A double-acting cylinder swings a manipulator's wrist from side to side, under water. This is its body. From the anchor pin as datum, a 22 mm pin in a 25 mm bush passes it inside a clevis slot 21 mm wide. The piston has a 40 mm bore's O-ring, is 16 mm long with a 5 mm hub behind it, and moves 87 mm. A bronze gland closes the front by an M44 × 1.5 thread and seals in the same bore behind that thread. Oil at 207 bar enters by M8 × 1 banjo fittings, and the cylinder pushes 26 kN and pulls 19.5 kN. The link below has a flat face 28.9 mm from the cylinder's axis. The need is 24 a year.

Body and eye are one piece of 316, drilled and turned from solid bar, so no weld lies in the load path. The eye is milled 20 mm wide and 37 mm across. Pulling 19.5 kN, its two 6 mm sides carry 81 MPa.

Between its collars the tube is 48 mm outside, a 4 mm wall. At 207 bar its bore sees 20.7 × (24² + 20²)/(24² − 20²) = 115 MPa, against about 205 MPa yield. The collars are 54 mm, to give depth for the ports and the gland's thread, and clear the link below by 1.9 mm.

The bore is honed. The piston's O-ring has to pass the front port as it goes in, and a sharp edge there would cut it. So that port opens into an undercut 1 mm deep with sloping ends, and a 20 degree cone leads in from the thread. Both ports start on a milled flat, where the fittings' washers seal.

CAD program (FreeCAD, mm):

```python
"""Small barrel."""

import math
import FreeCAD as App
import Part
from FreeCAD import Vector

UP = Vector(0, 0, 1)
PY = Vector(0, 1, 0)
BOTH = (-1, 1)
EYE_BUSH, EYE_D, EYE_W = 25, 37, 20  # in a close clevis
BORE, TUBE, COLLAR = 40, 48, 54
NECK, FLOOR, PISTON, STROKE = 22, 30, 16, 87
RAM_STUB = 5
GLAND_SPIGOT = 8
GLAND_THREAD = 15
RELIEF = 3
GLAND_L = RAM_STUB + GLAND_SPIGOT + GLAND_THREAD
UNDERCUT, UNDERCUT_RAMP, LEAD_IN = 1, 2.8, (0.75, 2.1)  # the piston's seal enters by 20 degree cones to ISO 3601-2, their edges blended in honing, and passes the port untouched
MOUTH_CONE = (0.4, 1.1)  # a like cone leads into the gland's thread
PORT_D = 8
BARREL_FLAT = 1
EYE_FILLET = 8.2


def span(width, middle=0):
    return middle - width / 2, middle + width / 2


def half_section(*points):
    """The face of a turned piece, from (diameter, z)."""
    outline = [Vector(d / 2, 0, z) for d, z in points]
    return Part.Face(Part.makePolygon(outline + outline[:1]))


def bore_entry(bore, z, port_z, port_d):
    """Corners of a bore's lead-in at z, and of the undercut that its port opens into, with z falling."""
    low, high = span(port_d + 0.2, port_z)
    return [(bore + 2 * LEAD_IN[0], z), (bore, z - LEAD_IN[1]),
            (bore, high + UNDERCUT_RAMP), (bore + 2 * UNDERCUT, high), (bore + 2 * UNDERCUT, low), (bore, low - UNDERCUT_RAMP)]


def barrel_section():
    """The turned barrel, with spare length below for the eye."""
    thread = BORE + 4
    rear, front = FLOOR + 15, end - GLAND_L - 10
    return half_section((0, -EYE_D), (COLLAR, -EYE_D), (COLLAR, rear), (TUBE, rear + 8), (TUBE, front - 8), (COLLAR, front),
                        (COLLAR, end - 1), (COLLAR - 2, end), (thread + 2 * MOUTH_CONE[0], end), (thread, end - MOUTH_CONE[1]),
                        (thread, end - GLAND_THREAD + RELIEF), (thread + 0.4, end - GLAND_THREAD + RELIEF),
                        (thread + 0.4, end - GLAND_THREAD), *bore_entry(BORE, end - GLAND_THREAD, end - GLAND_L, PORT_D), (BORE, FLOOR), (0, FLOOR))


def eye_waste():
    """What is cut away around the eye, seen along y."""
    def at(x, z):
        return Vector(x, -COLLAR, z)

    r, f = EYE_D / 2, EYE_FILLET
    bottom = NECK - 2 * EYE_D
    mid = f * math.sqrt(0.5)
    edges = [
        Part.LineSegment(at(-COLLAR, bottom), at(COLLAR, bottom)),
        Part.LineSegment(at(COLLAR, bottom), at(COLLAR, NECK)),
        Part.LineSegment(at(COLLAR, NECK), at(r + f, NECK)),
        Part.Arc(at(r + f, NECK), at(r + f - mid, NECK - f + mid), at(r, NECK - f)),
        Part.LineSegment(at(r, NECK - f), at(r, 0)),
        Part.Arc(at(r, 0), at(0, -r), at(-r, 0)),
        Part.LineSegment(at(-r, 0), at(-r, NECK - f)),
        Part.Arc(at(-r, NECK - f), at(-r - f + mid, NECK - f + mid), at(-r - f, NECK)),
        Part.LineSegment(at(-r - f, NECK), at(-COLLAR, NECK)),
        Part.LineSegment(at(-COLLAR, NECK), at(-COLLAR, bottom)),
    ]
    face = Part.Face(Part.Wire([e.toShape() for e in edges]))
    return face.extrude(PY * (2 * COLLAR))


end = FLOOR + RAM_STUB + PISTON + STROKE + GLAND_L
flat_y = COLLAR / 2 - BARREL_FLAT

tube = barrel_section().revolve(Vector(0, 0, 0), UP, 360)

# flat sides of the eye
for s in BOTH:
    y = EYE_W / 2 if s > 0 else -EYE_W / 2 - COLLAR
    tube = tube.cut(Part.makeBox(2 * COLLAR, COLLAR, NECK + 2 * EYE_D, Vector(-COLLAR, y, -2 * EYE_D)))

# round end of the eye, and its bush hole
tube = tube.cut(eye_waste())
tube = tube.cut(Part.makeCylinder(EYE_BUSH / 2, 2 * COLLAR, Vector(0, -COLLAR, 0), PY))

# flat for the ports
tube = tube.cut(Part.makeBox(2 * COLLAR, COLLAR, end + 4 * EYE_D, Vector(-COLLAR, flat_y, -2 * EYE_D)))

# ports
for z in (FLOOR + RAM_STUB, end - GLAND_L):
    depth = COLLAR / 4
    tube = tube.cut(Part.makeCylinder(PORT_D / 2, depth + 5, Vector(0, flat_y - depth, z), PY))

result = tube.removeSplitter()
Part.show(result)
```
